- Closes half of one long side of a transfer platform and ties its upper and lower edge tubes together. Datum: the vehicle's middle, at half height of the gap.
- The tubes leave a gap from −84 to +84 mm. The other half of the side butts on at x = 0, and a corner wall begins at x = 2,830.
- Cross beams meet its back at x = 610, 1,140 and 2,360.
- An M36 hoist ring, 70 mm across its base, bears on its face at (1090, 46) and screws into a block behind, which is welded to this part and to the cross beam at x = 1,140. Four such rings lift the 8 t vehicle, with near-upright slings from a spreader wider than the deck.
- An emergency stop housing sits at (2640, −2). Its well is 101 mm square at the face and goes 30 mm back. Its flange is 122 mm square, with M4 screws at ±54 mm.
- One per vehicle, 12 a year.

At twelve a year, with other openings on the other sides, a laser-cut plate is the natural choice: only the cutting file changes. I use S355, 12 mm thick, 2,830 x 168 mm, which fills the gap so that its edges can be welded to both tubes.

Four slings don't share a stiff frame evenly, so I count on two of them: the hoist ring's pull is 8,000 × 9.81 / 2 = 39 kN. It acts across the screw, which hands it to the block behind, so the web only needs a 38 mm clearance hole and a flat face for the ring to bear on. The ring's base ends 84 − 46 − 35 = 3 mm below the upper tube, too close for a weld bead between them. The weld on the outer face must therefore be left out from x = 1,050 to 1,130, or the ring won't sit flat.

The stop housing drops into a 102 mm square window with 8 mm corner radii, leaving 0.5 mm a side. Its four M4 threads are tapped straight into the plate; 12 mm gives them ample length, and no nuts are needed where a hand can't reach. The window's edge is 139 mm from the corner end, and clear of all three cross beams.

The model, in CadQuery:

```python
"""Side web with stop."""

import cadquery as cq

LENGTH = 6000
HEIGHT = 500
PLATE = 12
OVERHANG = 25
UNDER = HEIGHT - PLATE
RIM_X = LENGTH / 2 - OVERHANG
RIM_H, SKIRT_H, SKIRT_LOW = 130, 90, 100
WEB_LOW = SKIRT_LOW + SKIRT_H
WEB_HIGH = UNDER - RIM_H
WEB_H, WEB_Z = WEB_HIGH - WEB_LOW, (WEB_HIGH + WEB_LOW) / 2
CORNER = 145
SIDE_END = RIM_X - CORNER
CLEAR = {3: 3.4, 4: 4.5, 5: 5.5, 6: 6.6, 8: 9, 10: 11, 12: 13.5, 16: 17.5, 36: 38}
HOIST_X = 1090
HOIST_Z = 320
HOIST_THREAD = 36
STOP_X = 2640
STOP_Z = 272
STOP_WELL = 94
STOP_T = 4
STOP_SCREWS = [(i * 54, j * 54) for i in (-1, 1) for j in (-1, 1)]
STOP_THREAD = 4

stop_window = (
    cq.Workplane("XY")
    .box(STOP_WELL + 2 * STOP_T, STOP_WELL + 2 * STOP_T, 2 * PLATE)
    .edges("|Z")
    .fillet(2 * STOP_T)
    .translate((STOP_X, STOP_Z - WEB_Z, 0))
)

# half a side, from the middle to the corner
result = (
    cq.Workplane("XY")
    .box(SIDE_END, WEB_H, PLATE, centered=(False, True, True))
    .cut(stop_window)
    .faces(">Z")
    .workplane(origin=(0, 0, 0))
    .pushPoints([(HOIST_X, HOIST_Z - WEB_Z)])
    .hole(CLEAR[HOIST_THREAD])
    .pushPoints([(STOP_X + u, STOP_Z - WEB_Z + v) for u, v in STOP_SCREWS])
    .hole(STOP_THREAD)
)
```
